The tool of a welding robot is bolted to this piece, and the last reducer turns it. Origin on the tool axis, in the reducer's output face; Z toward the tool; mm.

- Reducer: output 68 across, standing 4 proud of its 84 mm case, which doesn't turn. Eight M6 threads on a 37 circle, for class 12.9 screws.
- Tool face at Z 18, to ISO 9409-1 with an 80 circle: pilot bore 50, pin hole 8 at 0 degrees, and six threads, here M10, at 30 degrees and every 60 from there. The pilot on the tool is 5 long.
- Tool: 45 kg, centre of gravity 150 ahead of the face. Peak torque 178 N·m.
- Tools are changed often, so the threads must last.
- A mark on the rim must show the zero position, in line with a dot at 0 degrees on the wrist behind it.
- 100 a year.

Often-used M10 threads decide the material: tempered 42CrMo4, turned, since nearly every face is round.

The disc is 100 mm across and 20 thick, which leaves 5 mm of metal outside the M10 holes and gives them 18 mm of thread. Its back has a recess 68 mm wide and 2 deep that centres it on the reducer's output. The rim round it stays 2 mm clear of the standing case.

The tool's pilot bore is 50 mm wide and 6 deep. The eight M6 heads sink into its floor, so the tool can sit flat. At about 14 kN each they hold 8 × 14,000 × 0.15 × 0.0185 = 311 N·m by friction, against a peak of 178, so no pin is needed toward the reducer.

The pin hole goes right through, so a stuck pin can be driven out once the flange is off the reducer. A 3 mm dot, drilled in the rim beside it, marks zero.

The model, in CadQuery:

```python
"""Tool flange. The origin is the wrist's centre, so the reducer's output face lies at z = 117 and the tool face at z = 135; z points toward the tool."""

import cadquery as cq

FLANGE_OFFSET = 135
PITCH = 1.5  # M10
TAP_DRILL = 8.5  # M10
CLEARANCE = 6.6  # M6
COUNTERBORE = 11  # M6
LEAD = 0.5  # lead-in chamfer

OUTPUT_6_X = -117
CYCLOID_6_OUTPUT = 68
FLANGE_D, FLANGE_T, FLANGE_PILOT, FLANGE_CIRCLE, DOWEL = 100, 20, 50, 80, (8, 16)
DOWEL_SPOT = (FLANGE_CIRCLE / 2, 0)
FLANGE_BACK = FLANGE_OFFSET - FLANGE_T
TOOL_FLANGE = [
    (0, -OUTPUT_6_X),
    (CYCLOID_6_OUTPUT / 2, -OUTPUT_6_X),
    (CYCLOID_6_OUTPUT / 2, FLANGE_BACK + LEAD),
    (CYCLOID_6_OUTPUT / 2 + LEAD, FLANGE_BACK),
    (FLANGE_D / 2 - 1, FLANGE_BACK),
    (FLANGE_D / 2, FLANGE_BACK + 1),
    (FLANGE_D / 2, FLANGE_OFFSET - 1),
    (FLANGE_D / 2 - 1, FLANGE_OFFSET),
    (FLANGE_PILOT / 2 + LEAD, FLANGE_OFFSET),
    (FLANGE_PILOT / 2, FLANGE_OFFSET - LEAD),
    (FLANGE_PILOT / 2, FLANGE_OFFSET - 6),
    (0, FLANGE_OFFSET - 6),
]

pilot_floor = cq.Workplane("XY", origin=(0, 0, FLANGE_OFFSET - 6))
tool_face = cq.Workplane("XY", origin=(0, 0, FLANGE_OFFSET))

# A drilled dot. The axis is at zero, to well within a turn of its motor, where this dot lines up with the one on the wrist.
r = 3 / 2
flange_mark = (
    cq.Workplane("XZ", origin=(FLANGE_D / 2, 0, FLANGE_BACK + 4))
    .polyline([(0, 0), (0, r), (-1, r), (-1 - 0.6 * r, 0)])
    .close()
    .revolve(360, (0, 0), (1, 0))
)

flange = (
    cq.Workplane("XZ")
    .polyline(TOOL_FLANGE)
    .close()
    .revolve(360, (0, 0), (0, 1))
    # Clearance holes and counterbores for the screws into the reducer's output
    .copyWorkplane(pilot_floor)
    .polarArray(18.5, 0, 360, 8)
    .cboreHole(CLEARANCE, COUNTERBORE, 6)
    # Tapped holes for the adapter's screws
    .copyWorkplane(tool_face)
    .polarArray(FLANGE_CIRCLE / 2, 30, 360, 6)
    .cboreHole(TAP_DRILL, 10, 25 - 10 + 2 * PITCH)
    # Dowel hole
    .copyWorkplane(tool_face)
    .pushPoints([DOWEL_SPOT])
    .hole(DOWEL[0])
    .cut(flange_mark)
)

result = flange
```
